The lid covers a toy's 68 × 71 mm control board; 30,000 a year. Its origin is the middle of the seam, level with the board's top. The base is 75 × 78 mm with a 1 mm high lip, and ST2.2 screws rise to z 6.6 at (-27, -29), (27, -29), (-7, 29) and (28, 27). On the left side plugs enter sockets at y -21, -13, -5 and 3 (5.9 mm wide) and 13 (7.9 mm), all 4.8 mm high. From above, children reach power plugs at (-15.5, 29) and (-24.5, 29), a 6 mm button at (3, 27), a 6 × 5 mm knob at (16.5, 29) sliding 2 mm, and three-pin ports at x -17, y 4, 10, 16 and x 25, y -20, -14, -8. A display sits at (4, 15), a buzzer at (13, -26). Rotor blades sweep 67.2 mm round (±80, -88.5) from z 8.7 up, their pegs 65 mm from z 5.7.

The blades decide the corners. With a 10 mm radius the front corners stay 2.2 mm outside the sweep in plan, and a 3 mm rounded top edge adds room.

The lid is an ABS moulding 8.5 mm high, with a 1.6 mm top and 2.2 mm sides. The thicker sides leave 1.1 mm where a rebate takes the base's lip. Four bosses come down to the board and clamp it; their pilots are 7.2 mm deep, so no screw shows on top.

Ways for the side plugs are open toward the seam, so they need no side core. All top windows open along the mould's pull. The power window is 18 × 10 mm, which leaves space for fingernails round both plugs. Button and knob have 0.45 mm of play, and the knob's window adds its 2 mm of travel. Six 1.5 mm holes let the buzzer sound out. A shallow 26 × 26 mm recess lies near the middle of the top.

The model, in FreeCAD:

```python
"""Controller lid."""

import math

import FreeCAD as App
import Part
from FreeCAD import Vector

BLOCK_DRAFT, DRAFT = 0.6, 1
WALL, SIDE_WALL, LIP, LIP_HEIGHT, LIP_PLAY = 1.6, 2.2, 1, 1, 0.1
PILOT = 1.85
PILOT_DEPTH = 7.2
BOSS = 4.6
BOX = (75, 78)
BOX_EDGE = 3
BOX_LID = 8.5
BOX_CORNER = 10
BOX_SCREWS = [(-27, -29), (27, -29), (-7, 29), (28, 27)]
POWER_AT, BUTTON_AT, SWITCH_AT, DISPLAY_AT, BUZZER_AT = [(-15.5, 29), (-24.5, 29)], (3, 27), (16.5, 29), (4, 15), (13, -26)
SIDE_PORTS = [(-21, 2), (-13, 2), (-5, 2), (3, 2), (13, 3)]  # y and poles: four motors and the receiver
TOP_PORTS = [(-17, y) for y in (4, 10, 16)] + [(25, y) for y in (-20, -14, -8)]
PANEL, PANEL_AT = (34, 30), (2, -7)
SIDE_SOCKET = (7.6, 1.9, 4.8)
SIDE_POLE = 2
POWER_WINDOW = (18, 10)  # with room for fingernails
SWITCH_TRAVEL = 2
SLIDER_CAP = (6, 5, 7)
BUTTON = 6
CAP_PLAY = 0.45


def add_post(part, places, diameter, z0, z1, cut=False):
    """Round bosses or holes from z0 to z1, narrowing toward z1."""
    height = abs(z1 - z0)
    tip = diameter / 2 - height * math.tan(math.radians(DRAFT))
    posts = [Part.makeCone(diameter / 2, tip, height, Vector(x, y, z0), Vector(0, 0, z1 - z0)) for x, y in places]
    return part.cut(posts) if cut else part.fuse(posts)


def cut_pilots(part, places, mouth, way, depth=PILOT_DEPTH):
    """Drafted blind holes for tapping screws."""
    return add_post(part, places, PILOT, mouth, mouth + way * depth, cut=True)


def add_rib(xs, ys, z0, z1):
    """A drafted rib whose root, at z0, spans xs and ys."""
    (x0, x1), (y0, y1) = sorted(xs), sorted(ys)
    wires = []
    for z in (z0, z1):
        d = abs(z - z0) * math.tan(math.radians(BLOCK_DRAFT))
        corners = [(x0 + d, y0 + d), (x1 - d, y0 + d), (x1 - d, y1 - d), (x0 + d, y1 - d), (x0 + d, y0 + d)]
        wires.append(Part.makePolygon([Vector(x, y, z) for x, y in corners]))
    return Part.makeLoft(wires, True, True)


def rounded(size, corner, inset=0, z=0):
    """The outline of a rounded rectangle around the z axis."""
    x, y = size[0] / 2 - corner, size[1] / 2 - corner
    centres = [(x, y), (-x, y), (-x, -y), (x, -y)]
    arcs = [
        Part.makeCircle(corner - inset, Vector(cx, cy, z), Vector(0, 0, 1), 90 * i, 90 * i + 90)
        for i, (cx, cy) in enumerate(centres)
    ]
    edges = []
    for arc, following in zip(arcs, arcs[1:] + arcs[:1]):
        edges += [arc, Part.makeLine(arc.valueAt(arc.LastParameter), following.valueAt(following.FirstParameter))]
    return Part.Wire(edges)


def drafted(size, corner, inset, height, edge):
    """A rounded block on the seam, with draft and a filleted top."""
    top_inset = inset + height * math.tan(math.radians(DRAFT))
    block = Part.makeLoft([rounded(size, corner, inset), rounded(size, corner, top_inset, height)], True, True)
    return block.makeFillet(edge, [e for e in block.Edges if abs(e.CenterOfMass.z - height) < 1e-4])


def shell_room(size, corner, height, edge):
    """The inside of a lid, with a rebate for the lip of its base."""
    room = drafted(size, corner, SIDE_WALL, height - WALL, max(edge - WALL, 0.5))
    rebate = Part.Face(rounded(size, corner, SIDE_WALL - LIP - LIP_PLAY))
    return room.fuse(rebate.extrude(Vector(0, 0, LIP_HEIGHT + LIP_PLAY)))


def shell(size, corner, height, edge):
    return drafted(size, corner, 0, height, edge).cut(shell_room(size, corner, height, edge))


def add_lid_bosses(part, height, screws):
    part = add_post(part, screws, BOSS + 0.2, height - WALL / 2, 0)
    return cut_pilots(part, screws, 0, 1)


def socket_width(poles):
    return SIDE_SOCKET[1] + poles * SIDE_POLE


def side_notches():
    """The ways for the plugs, open toward the seam."""
    notches = []
    for y, poles in SIDE_PORTS:
        half = socket_width(poles) / 2 + 0.2
        notches.append(add_rib((-BOX[0] / 2 - 1, -BOX[0] / 2 + SIDE_WALL + 1), (y - half, y + half), 0, SIDE_SOCKET[2] + 0.3))
    return notches


def window(at, width, length, corner, depth=2 * WALL):
    """A rounded cutter from the top of the lid down; the default depth goes through."""
    face = Part.Face(rounded((width, length), corner, z=BOX_LID))
    return face.extrude(Vector(0, 0, -depth)).translated(Vector(at[0], at[1], 0))


def round_window(at, radius):
    return Part.makeCylinder(radius, 2 * WALL, Vector(at[0], at[1], BOX_LID), Vector(0, 0, -1))


part = shell(BOX, BOX_CORNER, BOX_LID, BOX_EDGE)
part = add_lid_bosses(part, BOX_LID, BOX_SCREWS)
part = part.cut(side_notches())
part = part.cut(window(PANEL_AT, PANEL[0] - 8, PANEL[1] - 4, 2, 0.3))

power_centre = [(a + b) / 2 for a, b in zip(*POWER_AT)]
windows = [
    window(power_centre, *POWER_WINDOW, 1.5),
    round_window(BUTTON_AT, BUTTON / 2 + CAP_PLAY),
    window(SWITCH_AT, SLIDER_CAP[0] + SWITCH_TRAVEL + 2 * CAP_PLAY, SLIDER_CAP[1] + 2 * CAP_PLAY, 0.8),
    window(DISPLAY_AT, 7.4, 10.5, 0.3),
]
windows += [window(at, 8.6, 3.4, 0.5) for at in TOP_PORTS]
windows += [round_window((BUZZER_AT[0] + x, BUZZER_AT[1] + y), 0.75) for x in (-3, 0, 3) for y in (-1.5, 1.5)]
part = part.cut(windows)

result = part.removeSplitter()
Part.show(result)
```
